The shoulder head of an arm-support strut is a pair of side plates with the arm's hinge between them. This is the front plate of the right-hand head.

Datum: the strut's axis, the hinge's height, and the head's mid-plane.
- Strut tube: 24 mm outside, ending 78 mm below the hinge. M4 screws enter it 90 and 106 mm below.
- Hinge pin: 14 mm outward. Its 10 × 3 mm spigot sits in this part with its shoulder 9.7 mm from the mid-plane, held by an M4 screw. It brings up to 1.4 kN.
- The arm's hub, 24 mm in radius and 17 mm thick, turns beside it.
- Two 8 mm posts, 16 mm inward and 7 below, and 22 inward and 5 above. They end 14.5 mm from the mid-plane, each with an M4 screw.
- A 38 mm strap is sewn on at the inner edge, and another at the outer edge.
- Outdoor use. 300 a year.

Three hundred a year suits milling from 6061 plate: the outside first, then the inside in soft jaws.

The plate is a T. Its wide top carries hinge, posts and straps, and its tongue runs 132 mm down. A 24 mm saddle in the tongue beds on the tube, so the two screws only clamp and the saddle keeps the head straight. Above the saddle the plate is relieved to 3.5 mm, which leaves 4 mm beside the turning hub.

At the hinge, a 16 mm boss rises to the pin's shoulder. The spigot's 10 × 3 mm seat takes 1.4 kN at about 47 MPa. The posts sit in recesses 2 mm deep, so that they carry side load without help from the screws.

Each strap has a closed slot of 42 × 3.5 mm behind a 4 mm bar, with eased rims so that the webbing doesn't chafe. The outer face has shallow flutes at 6 mm pitch.

CAD program (FreeCAD, mm):

```python
"""Cheek B, the front plate of the right-hand head. From the brief's datum x points outward, y up the strut and z to the back, so the plate lies at minus z."""

import math
import FreeCAD as App
import Part
from FreeCAD import Vector

EDGE = 0.3  # broken edge
M4 = 4
CLEAR = {M4: 4.5}
BUSH_FLANGE_T = 1
PIVOT_END_PLAY = 0.2
UPPER_D = 24
PIVOT_X = 14  # outward of the strut's axis
CHEEK_OUT, CHEEK_T, CHEEK_CHAMFER = 16, 3.5, 0.8
CHEEK_TOP, CHEEK_CORNER, CHEEK_SLANT = 14, 12, 26
WAIST_X, WAIST_Y, WAIST_R = 13, -44, 15
TONGUE_Y, TONGUE_R, TIP_Y, TIP_R = -80, 60, -132, 6
SADDLE_Z, SADDLE_Y = 8, -74
FLUTE_PITCH, FLUTE_COUNT, FLUTE_R, FLUTE_DEPTH = 6, 11, 2, 0.25
STRAP_BAR, STRAP_SLOT_W, STRAP_SLOT_L, STRAP_SLOT_AT = 4, 3.5, 42, 24.5  # closed slots; the last from the waist, along the edge
STRAP_EDGE = 0.5
TUBE_SCREWS_Y = (-90, -106)
BOSS_D, STUB_D, STUB_DEPTH = 16, 10, 3
POST_D = 8
POST_DEPTH = 2
STOP_POST, CORNER_POST = (-16, -7), (-22, 5)
ROOT_T = 17
CHEEK_IN = CHEEK_OUT - CHEEK_T
BOSS_Z = ROOT_T / 2 + BUSH_FLANGE_T + PIVOT_END_PLAY


def bore(d, x, y, z0, z1, lead=EDGE):
    """What a blind hole from z0 up to z1 takes away, with a lead-in at its open end."""
    mouth = Part.makeCone(d / 2 + lead, d / 2, lead, Vector(x, y, z0))
    return mouth.fuse(Part.makeCylinder(d / 2, z1 - z0 - lead, Vector(x, y, z0 + lead)))


def long_bar(r, x, z):
    """A round bar along y, longer than the cheek."""
    bar = Part.makeCylinder(r, -3 * TIP_Y, Vector(x, z, 1.5 * TIP_Y))
    bar.rotate(Vector(0, 0, 0), Vector(1, 0, 0), 90)
    return bar


def cheek_outline():
    corner = WAIST_X + (CHEEK_TOP - WAIST_Y) * math.tan(math.radians(CHEEK_SLANT))
    half = [
        (corner, CHEEK_TOP, CHEEK_CORNER),
        (WAIST_X, WAIST_Y, WAIST_R),
        (WAIST_X, TONGUE_Y, TONGUE_R),
        (TIP_R, TIP_Y, TIP_R),
    ]
    corners = half + [(-x, y, r) for x, y, r in reversed(half)]
    points = [Vector(x, y, SADDLE_Z) for x, y, r in corners]
    arcs = []
    for i, (x, y, r) in enumerate(corners):
        p = points[i]
        back = (points[i - 1] - p).normalize()
        ahead = (points[(i + 1) % len(points)] - p).normalize()
        angle = back.getAngle(ahead) / 2
        reach = r / math.tan(angle)
        middle = (back + ahead).normalize() * (r / math.sin(angle) - r)
        arcs.append((p + back * reach, p + middle, p + ahead * reach))
    edges = []
    for i, (start, middle, end) in enumerate(arcs):
        edges.append(Part.Arc(start, middle, end).toShape())
        edges.append(Part.LineSegment(end, arcs[(i + 1) % len(arcs)][0]).toShape())
    return Part.Face(Part.Wire(edges))


def strap_slot(side):
    """The middle of a cheek's strap slot, y along the edge. Side 1 is outward."""
    waist = App.Placement(Vector(side * WAIST_X, WAIST_Y, 0), App.Rotation(Vector(0, 0, 1), -side * CHEEK_SLANT))
    return waist * App.Placement(Vector(-side * (STRAP_BAR + STRAP_SLOT_W / 2), STRAP_SLOT_AT, 0), App.Rotation())


def slot_room():
    """What a strap slot takes away, before its rims are eased."""
    r = STRAP_SLOT_W / 2
    y = STRAP_SLOT_L / 2 - r
    wire = Part.Wire([
        Part.Arc(Vector(r, y, 0), Vector(0, y + r, 0), Vector(-r, y, 0)).toShape(),
        Part.LineSegment(Vector(-r, y, 0), Vector(-r, -y, 0)).toShape(),
        Part.Arc(Vector(-r, -y, 0), Vector(0, -y - r, 0), Vector(r, -y, 0)).toShape(),
        Part.LineSegment(Vector(r, -y, 0), Vector(r, y, 0)).toShape(),
    ])
    return Part.Face(wire).extrude(Vector(0, 0, CHEEK_OUT))


def slot_rims(shape, place):
    """The edges round both mouths of the strap slot at place."""
    rims = []
    for e in shape.Edges:
        p = place.inverse().multVec(e.CenterOfMass)
        if abs(p.x) < STRAP_SLOT_W and abs(p.y) < STRAP_SLOT_L / 2 and e.BoundBox.ZLength < 0.01:
            rims.append(e)
    return rims


CHEEK_SCREWS = [(PIVOT_X, 0), STOP_POST, CORNER_POST, *[(0, y) for y in TUBE_SCREWS_Y]]

part = cheek_outline().extrude(Vector(0, 0, CHEEK_OUT - SADDLE_Z))
part = part.makeChamfer(CHEEK_CHAMFER, [e for e in part.Edges if e.CenterOfMass.z > CHEEK_OUT - 0.01])

# relieved inside, down to the saddle
part = part.cut(Part.makeBox(100, 100, CHEEK_OUT, Vector(-50, SADDLE_Y, CHEEK_IN - CHEEK_OUT)))

# strap slots, with both rims eased for the webbing
for side in (-1, 1):
    place = strap_slot(side)
    room = slot_room()
    room.Placement = place
    part = part.cut(room)
    part = part.makeChamfer(STRAP_EDGE, slot_rims(part, place))

part = part.cut(long_bar(UPPER_D / 2, 0, 0))

# boss round the pivot
part = part.fuse(Part.makeCylinder(BOSS_D / 2, CHEEK_IN - BOSS_Z, Vector(PIVOT_X, 0, BOSS_Z))).removeSplitter()
part = part.cut(bore(STUB_D, PIVOT_X, 0, BOSS_Z, BOSS_Z + STUB_DEPTH))

for x, y in (STOP_POST, CORNER_POST):
    part = part.cut(bore(POST_D, x, y, CHEEK_IN, CHEEK_IN + POST_DEPTH))
for x, y in CHEEK_SCREWS:
    part = part.cut(Part.makeCylinder(CLEAR[M4] / 2, CHEEK_OUT + 1, Vector(x, y, 0)))
for i in range(FLUTE_COUNT):
    x = (i - (FLUTE_COUNT - 1) / 2) * FLUTE_PITCH
    part = part.cut(long_bar(FLUTE_R, x, CHEEK_OUT + FLUTE_R - FLUTE_DEPTH))

result = part.removeSplitter().mirror(Vector(0, 0, 0), Vector(0, 0, 1))
Part.show(result)
```
